This case holds a drone's twelve cells and slides by hand onto a rail. Datum: front end Y 0, underside Z 0, middle X 0.

- Cells, 18.4 mm thick, fill Y 2.2 to 133.2 in two bays: four at Z 26.7 (X ±9.35, ±28.05), two at Z 10.5 (X ±18.7). They enter from the rear as one wired block. A 1.5 mm cap closes that end at Y 144.5. It brings the mouth of the rail's way, 21 mm wide and up to Z 12.6, which reaches in to Y 141.9.
- The rail enters from the rear. Its 45 degree flanks bear from (±4, Z 1) to (±7, Z 4), it carries a 13 mm wide plug up to Z 11, and its nose ends at Y 37. Its top stays 0.4 mm below the case; two foam pads on it, 8 x 32 mm at X ±12 and Y 74.5, press the case up against the flanks with about 23 N.
- A socket, 13 mm wide, fills Y 32 to 44 and Z 4 to 11. A 17 mm wide tray above it lies at Z 11.5.
- A sprung barb, 7.2 mm wide and 1.4 high, holds at Y 13; its ramp starts at Y 7.5.
- 0.65 kg, landings at five times gravity, rain.
- 400 a year.

The case is deep and thin, with an undercut way for the rail along its underside. Sintered in a flame-retardant grade of PA12 with its open end up, it needs no long cores.

The skin follows the cells at 1.1 mm, with 0.2 mm of play, and the front wall is 1.5 mm. That makes 77 x 37 mm outside. Saddles 25 mm long under the roof give each middle cell a bonding seat.

The rail's way is 8.8 mm wide at the neck and 14.8 mm inside. Its 45 degree flanks hold it down on the rail, against the pads' 23 N and a further 0.65 x 9.81 x 5 = 32 N if a landing throws it upward, 55 N in all. The way is open on top, so the wired block can slide in and its tray becomes the roof. Small ribs centre the socket as it is pushed home.

Near the front, a blind pocket 8.8 mm wide and 1.7 mm deep takes the barb with 0.3 mm to spare.

The model, in build123d:

```python
"""Battery case. It is drawn in its place on the drone: the front end lies at Y -73 and the underside at Z 267.5."""

import math
from build123d import *

CELL_D, CELL_LENGTH, CELL_PITCH, CELL_LOW_Z = 18.4, 65, 18.7, 278
CELL_HIGH_Z = CELL_LOW_Z + 16.2
PACK_HALF, PACK_R, PACK_WALL, PACK_END, PACK_GROOVE_Z = 73, 10.5, 1.1, 1.5, 285
PACK_GROOVE_D = 0.6
PACK_Z = CELL_LOW_Z - PACK_R
STRIP_THICK = 0.3
BARRIER_THICK = 0.4
PAIR_THICK = STRIP_THICK + BARRIER_THICK / 2  # two pair strips meet beside the barrier and link the bays
CELLS_Y = -PACK_HALF + PACK_END + 0.2 + PAIR_THICK
LINK_Y = CELLS_Y + CELL_LENGTH + PAIR_THICK
CELLS_END = LINK_Y + PAIR_THICK + CELL_LENGTH
BAYS, SADDLE = (CELLS_Y, CELLS_END - CELL_LENGTH), (6, 25)
RAIL_GAP = 0.4  # under the battery, which the pads lift against the dovetail
RAIL_TOP = PACK_Z - RAIL_GAP
TEE_NECK = 8
TEE_HEAD = 14
TEE_Z = 268.5
TEE_PLAY = 0.4
TEE_NOSE = 7
TUNNEL_TOP = 279
TUNNEL_END = 68.7
MOUTH_FLARE = 2
TUNNEL_WIDTH = TEE_HEAD + 2 * (TEE_PLAY + PACK_WALL)
BLADE_Y, BLADE_SIZE, BLADE_Z = -29, (13, 12, 7), 271.5  # mating face and body of the blade connector
CATCH_Y = -60
CATCH_HEIGHT = 1.4
CATCH_RAMP = 5.5
CATCH_PLAY = 0.3
PRINT_PLAY = 0.3  # on each side, where a sintered piece fits into another
ON_BASE = (Align.CENTER, Align.CENTER, Align.MIN)
CUT = Mode.SUBTRACT


def block(x, y, z, mode=Mode.ADD):
    """A box between two values on each axis, in the piece that is being built."""
    with Locations((sum(x) / 2, sum(y) / 2, sum(z) / 2)):
        Box(abs(x[1] - x[0]), abs(y[1] - y[0]), abs(z[1] - z[0]), mode=mode)


def posts(d, z, at=((0, 0),), mode=Mode.ADD, plane=Plane.XY):
    """Bosses or holes of diameter d, square to a plane and between two heights above it."""
    with Locations(*[plane.location * Location((x, y, min(z))) for x, y in at]):
        Cylinder(d / 2, abs(z[1] - z[0]), align=ON_BASE, mode=mode)


def both(size):
    return -size / 2, size / 2


def outline(plane, points):
    with BuildSketch(plane) as sketch:
        with BuildLine():
            Polyline(*points, close=True)
        make_face()
    return sketch.sketch


ALONG_Y = Plane(origin=(0, 0, 0), x_dir=(-1, 0, 0), z_dir=(0, 1, 0))
PAIRS = {"right": ((-1.5 * CELL_PITCH, CELL_HIGH_Z), (-CELL_PITCH, CELL_LOW_Z)), "middle": ((-CELL_PITCH / 2, CELL_HIGH_Z), (CELL_PITCH / 2, CELL_HIGH_Z)),
         "left": ((1.5 * CELL_PITCH, CELL_HIGH_Z), (CELL_PITCH, CELL_LOW_Z))}


def pack_section(y, radius):
    with BuildSketch(ALONG_Y.offset(y)) as sketch:
        Polygon(PAIRS["right"][1], PAIRS["left"][1], PAIRS["left"][0], PAIRS["right"][0], align=None)
        offset(amount=radius)
    return sketch.sketch


def mirrored(plane, half):
    """An outline that is the same on both sides of its plane's Y axis."""
    return outline(plane, half + [(-x, z) for x, z in half[::-1]])


def tunnel_section(y, flare=0):
    """The battery's way for dovetail and plug; only the slanted flanks touch."""
    neck, side = TEE_NECK / 2 + TEE_PLAY, TEE_HEAD / 2 + TEE_PLAY
    flank = [(x + flare, TEE_Z + x - TEE_NECK / 2 - flare / 2) for x in (neck, side)]
    return mirrored(ALONG_Y.offset(y), [(neck + flare, RAIL_TOP), *flank, (side + flare, TUNNEL_TOP)])


end, socket, stop = PACK_HALF - PACK_END, BLADE_Y - BLADE_SIZE[1], BLADE_Y - TEE_NOSE
flank = PAIRS["left"][1][0] + (PACK_GROOVE_Z - CELL_LOW_Z) * math.tan(math.radians(30)) + PACK_R / math.cos(math.radians(30))
roof, pocket = TUNNEL_TOP + PACK_WALL, TUNNEL_WIDTH / 2 - PACK_WALL
with BuildPart() as part:
    extrude(pack_section(-PACK_HALF, PACK_R), PACK_HALF + end, dir=(0, 1, 0))
    fillet(part.faces().sort_by(Axis.Y)[0].edges(), 1)
    extrude(pack_section(-end, PACK_R - PACK_WALL), 2 * end, dir=(0, 1, 0), mode=CUT)
    posts(PACK_GROOVE_D, (-end, end), [(-flank, PACK_GROOVE_Z), (flank, PACK_GROOVE_Z)], CUT, ALONG_Y)  # seam line along each flank and across the nose
    posts(PACK_GROOVE_D, both(2 * flank - 3), [(-PACK_HALF, PACK_GROOVE_Z)], CUT, Plane.YZ)
    for bay in BAYS:  # saddles on which the middle cells are bonded
        along, top = [bay + CELL_LENGTH / 2 + y for y in both(SADDLE[1])], CELL_HIGH_Z + PACK_R - PACK_WALL
        for x, _ in PAIRS["middle"]:
            block([x + side for side in both(SADDLE[0])], along, (top - 1, top))
        posts(CELL_D + 0.2, along, PAIRS["middle"], CUT, ALONG_Y)
    block(both(TUNNEL_WIDTH), (socket - PACK_WALL, end), (PACK_Z, TUNNEL_TOP))  # tunnel, open on top for the wired socket
    extrude(tunnel_section(stop), PACK_HALF - stop, dir=(0, 1, 0), mode=CUT)
    block(both(2 * pocket), (socket, BLADE_Y), (BLADE_Z, TUNNEL_TOP), CUT)
    for s in (-1, 1):
        ends = [(TUNNEL_WIDTH / 2 - 0.5, socket), (BLADE_SIZE[0] / 2, socket), (BLADE_SIZE[0] / 2, BLADE_Y - 3), (TUNNEL_WIDTH / 2 - 0.5, BLADE_Y)]
        extrude(outline(Plane.XY.offset(BLADE_Z + 3), [(s * x, y) for x, y in ends]), 1, dir=(0, 0, 1))  # crush rib that centres the socket
    block(both(TUNNEL_WIDTH + 2 * (MOUTH_FLARE + PRINT_PLAY)), (TUNNEL_END, end), (RAIL_TOP, roof), CUT)  # the cap brings the tunnel's mouth
    block(both(12), (CATCH_Y - CATCH_RAMP - 2, CATCH_Y + 4), (PACK_Z, PACK_Z + CATCH_HEIGHT + CATCH_PLAY + PACK_WALL))  # pocket of the catch
    block(both(TEE_NECK + 2 * TEE_PLAY), (CATCH_Y - CATCH_RAMP - CATCH_PLAY, CATCH_Y + CATCH_PLAY), (PACK_Z, PACK_Z + CATCH_HEIGHT + CATCH_PLAY), CUT)

result = part.part
```
